Each moving table of a screwdriving robot is carried through a slot in the deck by two spacers, one ahead of the other, 76 mm apart along the travel. This part is that spacer. It stands on a carriage and holds up a saddle whose underside is 34 mm higher; M5 screws pass from saddle to carriage 14 mm either side of the spacer's centre, across the travel, and both neighbours have a 5 mm dowel hole on that centre. The slot is 76 mm wide. On the carriage, screw recesses begin 12 mm from the centre along the travel and 22.4 mm across it. Together the pair takes 310 N downward and 240 N along the travel. We need 240 a year, for dry indoor use.

Strength hardly matters here: half of 310 N on about 810 mm² is 0.2 MPa. What counts is that the saddle sits square and returns to the same place after service.

So the part is a plain block of 6061, milled to 34 mm between parallel faces and anodised. I make it as broad as the carriage allows. At 20 mm along the travel and 44 mm across, it stops 2 mm and 0.4 mm short of the screw recesses, and keeps 16 mm from each side of the slot. The wide foot resists sideways tipping of the table.

Two 5.5 mm holes let the long M5 screws pass through and clamp saddle, block and carriage together. Between them one hole is reamed right through, slightly under 5 mm. A dowel is pressed into each end, so both pins share one axis. The block is symmetrical and can't be fitted the wrong way round.

The part in build123d (millimetres):

```python
"""Riser. Reaches up through the slot in the deck"""

from build123d import *

RISER_H = 34
RISER_HOLES = (76, 28)
CLEARANCE = {3: 3.4, 4: 4.5, 5: 5.5, 6: 6.6, 8: 9}
DOWEL_TIGHT = 0.02
DOWEL = (5, 12, 7)
DOWN = (Align.CENTER, Align.CENTER, Align.MAX)
CUT = Mode.SUBTRACT
WAYS = {"+X": (1, 0, 0), "-X": (-1, 0, 0), "+Y": (0, 1, 0), "-Y": (0, -1, 0), "+Z": (0, 0, 1), "-Z": (0, 0, -1)}


def corners(a, b, at=(0, 0)):
    """The corners of an a x b pattern; two points if a or b is 0."""
    return sorted({(at[0] + i * a / 2, at[1] + j * b / 2) for i in (-1, 1) for j in (-1, 1)})


def both(size):
    return -size / 2, size / 2


def spots(way, level, points=((0, 0),)):
    """Places on the face that looks along way, at that level; points are the other two coordinates, in x, y, z order."""
    k = "XYZ".index(way[1])
    return [Plane(origin=(*p[:k], level, *p[k:]), z_dir=WAYS[way]).location for p in points]


def block(x, y, z, mode=Mode.ADD):
    with Locations((sum(x) / 2, sum(y) / 2, sum(z) / 2)):
        Box(abs(x[1] - x[0]), abs(y[1] - y[0]), abs(z[1] - z[0]), mode=mode)


def bore(places, d, depth):
    with Locations(*places):
        Cylinder(d / 2, depth, align=DOWN, mode=CUT)


with BuildPart() as riser:
    block(both(20), both(44), (0, RISER_H))
    bore(spots("+Z", RISER_H, corners(0, RISER_HOLES[1])), CLEARANCE[5], RISER_H)
    bore(spots("+Z", RISER_H), DOWEL[0] - DOWEL_TIGHT, RISER_H)

result = riser.part
```
